The port through which a sealed cooling loop is evacuated, filled and shut for good.

- Sits in an 8.0 mm hole in a 2.5 mm aluminium tank wall, on a brazing-foil washer 8 x 11 x 0.1 mm. Datum: the port's face on that washer.
- Furnace-brazed with the rest of the radiator.
- Closed afterwards by an M5 x 10 button-head screw, head 9.5 mm across, on a 5 x 1 mm O-ring.
- The tank's end is 9 mm from the port's axis. Height outside the wall: up to 25 mm.
- Glycol and water inside, tested at 2 bar.
- Quantity: 10,000 a year.

A round part with a thread and a ring seat is a lathe job. I turn it from 6063, which brazes to the tank in the same furnace run.

The spigot is 7.92 mm across, for a 0.04 mm gap all round in the hole, and 2.5 mm long, so it does not stand into the tank. The body is 11 mm across: it covers the foil washer and stays 3.5 mm inside the tank's end.

The O-ring lies in a seat 7.6 mm across and 0.75 deep, so it is squeezed by 25%. The screw's 9.5 mm head spans the seat and stops on metal, so tightening harder cannot crush the ring.

The body stands 7 mm high. With the spigot that leaves 8.75 mm of M5 thread, well over one diameter, which suits a soft alloy.

The part in OpenSCAD (millimetres):

```openscad
// Fill port.

$fn = 96;

TANK_WALL = 2.5;
BRAZE_GAP = 0.08;
SPIGOT_D = 8;
FILL_D = 11;
FILL_H = 7;
FILL_THREAD = 5;
FILL_SEAT_D = 7.6;
FILL_SEAT_H = 0.75;

eps = 0.01;

module fill_port() {
    difference() {
        union() {
            cylinder(d = FILL_D, h = FILL_H);
            translate([0, 0, -TANK_WALL])
                cylinder(d = SPIGOT_D - BRAZE_GAP, h = TANK_WALL + eps);
        }
        translate([0, 0, -TANK_WALL - eps])
            cylinder(d = FILL_THREAD, h = TANK_WALL + FILL_H + 2 * eps);
        translate([0, 0, FILL_H - FILL_SEAT_H])
            cylinder(d = FILL_SEAT_D, h = FILL_SEAT_H + eps);
    }
}

fill_port();
```
